A robot's supply and network plugs go into this panel at the back of its round column, and users push and pull them by hand. Take the middle of the column's flat seat as datum, x sideways, y up, z outward. The seat is a notch 47.5 wide and 42.2 high, open sideways, with four M3 threads at x = ±22, y = ±16.5. Behind it a window 46 by 20 mm, centred at y = −4, lets the wires in. The power socket screws in from the front at x = −14, y = −4. It has an M16 × 1 thread 14 mm long and a collar 23.1 mm across. The network socket snaps into an opening of 16 by 17 mm at x = 12, y = −4, through 14 mm of depth, and its front rim is 18 by 19 mm. It works indoors, and we build 400 a year.

The sockets ask for 14 mm of depth, so the panel is a solid block of 6061-T6, milled and anodised. At 400 a year a mould or die would not pay for so simple a shape.

It is 54 by 42 mm. The height leaves 0.2 mm in the notch, which keeps the panel level when a plug is pulled. The power socket's collar ends about 1.4 mm inside the panel's edge. Between the M16 thread and the network opening 10 mm of metal remain.

The four screw heads sink into counterbores 6 mm wide and 3.2 mm deep. The one beside the power socket clears its collar by 0.3 mm, so the holes cannot move inward. The corners have a radius of 6 mm, and the front edges are broken by 0.5 mm for the hands that reach round to the plugs.

CAD program (build123d, mm):

```python
"""Socket panel."""

from collections import namedtuple
from build123d import *

PANEL_W = 54
PANEL_H = 42
PANEL_R = 6
PANEL_BACK = 54
PANEL_FACE = 68
POWER_Y, NETWORK_Y, SOCKET_Z, NETWORK_SIZE = -14, 12, -4, (16, 17)
PITCH = {2: 0.4, 2.5: 0.45, 3: 0.5, 4: 0.7, 5: 0.8, 6: 1, 8: 0.5, 10: 0.75, 12: 1, 16: 1}  # fine from M8 on, for sockets
CLEARANCE = {2: 2.4, 2.5: 2.7, 3: 3.4, 4: 4.5, 5: 5.5}
Holes = namedtuple("Holes", "places d depth tap through sink bore lead ream", defaults=(False, True, 0, None, 0, False))


def half_section(*corners):
    """The sketch of a turned piece, from corners (diameter, z) or (diameter, z, chamfer)."""
    spots, points = [Vector(c[0] / 2, c[1]) for c in corners], []
    for k, (corner, spot) in enumerate(zip(corners, spots)):
        beside = (spots[k - 1], spots[(k + 1) % len(spots)])
        points += [spot + (other - spot).normalized() * corner[2] for other in beside] if len(corner) > 2 else [spot]
    with BuildSketch(Plane.XZ) as sketch:
        with BuildLine():
            Polyline(*points, close=True)
        make_face()
    return sketch.sketch


def drill(*sets):
    """Cuts sets of holes in the part that is being built. A blind thread has its pilot hole below it."""
    for holes in sets:
        mouth = [(holes.d, holes.lead)]
        if holes.sink:
            mouth = [(holes.sink + 1, 0.5), (holes.d, (holes.d - holes.sink) / 2)]
        if holes.bore:
            mouth = [holes.bore, (holes.bore[0], 0), (holes.d, 0)]
        foot = [(holes.d, -holes.depth)]
        if holes.tap and not holes.through:
            pitch = PITCH[holes.d]
            foot += [(holes.d - pitch, -holes.depth), (holes.d - pitch, -holes.depth - 2 * pitch)]
        cutter = Solid.revolve(half_section((0, mouth[0][1]), *mouth, *foot, (0, foot[-1][1])).face(), 360, Axis.Z)
        add([cutter.moved(place) for place in holes.places], mode=Mode.SUBTRACT)


PANEL_T = PANEL_FACE - PANEL_BACK
PANEL_SCREWS = [(x, y) for x in (-22, 22) for y in (-16.5, 16.5)]
PANEL_HOLES = dict(
    screws=Holes([Pos(x, y, PANEL_T - 3.2) for x, y in PANEL_SCREWS], CLEARANCE[3], PANEL_T - 3.2, bore=(6, 3.2)),
    power=Holes([Pos(POWER_Y, SOCKET_Z, PANEL_T)], 16, PANEL_T, tap=True))


def panel_outline():
    with BuildSketch() as sketch:
        RectangleRounded(PANEL_W, PANEL_H, PANEL_R)
    return sketch.sketch


def network_cutout(play=0):
    with BuildSketch() as sketch:
        with Locations((NETWORK_Y, SOCKET_Z)):
            RectangleRounded(NETWORK_SIZE[0] - play, NETWORK_SIZE[1] - play, 2.2)
    return sketch.sketch


with BuildPart() as panel:
    extrude(panel_outline(), PANEL_T)
    chamfer(panel.edges().group_by(Axis.Z)[-1], 0.5)
    extrude(network_cutout(), PANEL_T, mode=Mode.SUBTRACT)
    drill(*PANEL_HOLES.values())

result = panel.part
```
